The lid closes the cam chamber of a floor door closer and holds the top of its spindle. Take the spindle's axis as centre and measure heights from the underside of the closer's box.

The housing's top is at 45 mm. Its opening has an 87 mm recess 2 mm deep, then an 82.6 mm plain bore down to 39, then an M82 × 1.5 thread down to 33. A moving slide passes below, with its top at 32.1.

The 20 mm spindle carries a 6804 bearing (32 mm outside, 7 wide) with its underside at 32.5. The bearing must slide into place as the lid goes on and keep 0.3 mm of end play. It can push sideways with about 2 kN when somebody forces the door shut. A 20 × 28 × 6 shaft seal keeps oil in and floor water out; its underside is at 41.

The lid must come off for service. 50,000 a year.

Bearing, seal and thread must share one axis, so all three are turned in one holding, on an iron casting with a chucking boss. Cast iron also gives a stiff seat for the 2 kN side load.

The M82 × 1.5 thread ends at 32.8 mm, 0.7 above the slide. Above the thread, a 79.4 mm neck carries a 2 mm O-ring. In the 82.6 mm bore the ring has 1.6 mm of room, a squeeze of 20 per cent. A 2 mm flange seats in the recess and fixes the height.

The bearing's seat is 32.01 mm, a sliding fit, and its shoulder is at 39.8, which leaves the 0.3 mm of play above the ring. The seal's bore opens with a 30° lead-in.

A collar rises to 49 mm, because the seal's top is at 47, above the rim. Four 5 mm holes on a 62 mm circle take a pin wrench.

The model, in OpenSCAD:

```openscad
// Lid.

$fn = 180;
eps = 0.01;

TOP_Z = 45;
LID_D = 87;
LID_FLANGE = 2;
LID_Z = 32.8;
LID_THREAD = 82;  // leaves the housing's sides 4.5 of wall where their cast skin wanders inward
COLLAR_D = 41;
COLLAR_TOP_D = 37;
COLLAR_Z = 49;
COLLAR_HOLE = 22.5;
WRENCH_D = 5;
WRENCH_DEPTH = 5;
LID_PCD = 62;
LAND_L = 1;
NECK_L = 2.7;
NECK_UNDER = 2.6;
LAND_OVER = 0.4;
LEAD_IN = 0.6;  // the mouth of the shaft seal's bore is wider than the seal
LEAD_ANGLE = 30;
LEAD_L = LEAD_IN / tan(LEAD_ANGLE);
UPPER_BEARING = [20, 32, 7];
SEAL = [20, 28, 6];
SEAL_Z = 41;
UPPER_SEAT = UPPER_BEARING[1] + 0.01;  // H7 seat, in which a 6804 slides
POINT = tan(31);  // rise of a 118 degree drill point

function reversed(points) = [for (i = [len(points) - 1 : -1 : 0]) points[i]];

// A solid of revolution about z from [diameter, z] points.
module turned(profile) {
    rotate_extrude()
        polygon([for (p = profile) [p[0] / 2, p[1]]]);
}

// A hole drilled down from the origin, with its point; depth is that of the full diameter.
module drilled(d, depth) {
    turned([[0, eps], [d, eps], [d, -depth], [0, -depth - d / 2 * POINT]]);
}

// [diameter, depth under the flange] along the lid's land, the O-ring's neck and the thread.
function gland(d, reach) =
    let (land = d + LAND_OVER, neck = d - NECK_UNDER, start = LAND_L + NECK_L)
    [
        [land, 0], [land, LAND_L],
        [neck, LAND_L], [neck, start],
        [d, start], [d, reach - 1], [d - 2, reach]
    ];

function lid_outside() =
    let (under = TOP_Z - LID_FLANGE)
    [
        for (p = reversed(gland(LID_THREAD, under - LID_Z))) [p[0], under - p[1]],
        [LID_D - 0.1, under],
        [LID_D - 0.1, TOP_Z - 0.4],
        [LID_D - 0.9, TOP_Z],
        [COLLAR_D, TOP_Z],
        [COLLAR_TOP_D + 1, COLLAR_Z - 0.8],
        [COLLAR_TOP_D - 1, COLLAR_Z]
    ];

function lid_inside() =
    let (seat_z = LID_Z + UPPER_BEARING[2], lip_z = SEAL_Z + SEAL[2])
    [
        [UPPER_SEAT + 1, LID_Z],
        [UPPER_SEAT, LID_Z + 0.5],
        [UPPER_SEAT, seat_z],
        [SEAL[1] + 2 * LEAD_IN, seat_z],
        [SEAL[1], seat_z + LEAD_L],
        [SEAL[1], lip_z],
        [COLLAR_HOLE, lip_z],
        [COLLAR_HOLE, COLLAR_Z]
    ];

// for a pin wrench
module wrench_holes() {
    for (angle = [0 : 90 : 270])
        rotate(angle)
            translate([LID_PCD / 2, 0, TOP_Z])
                drilled(WRENCH_D, WRENCH_DEPTH);
}

difference() {
    turned(concat(lid_outside(), reversed(lid_inside())));
    wrench_holes();
}
```
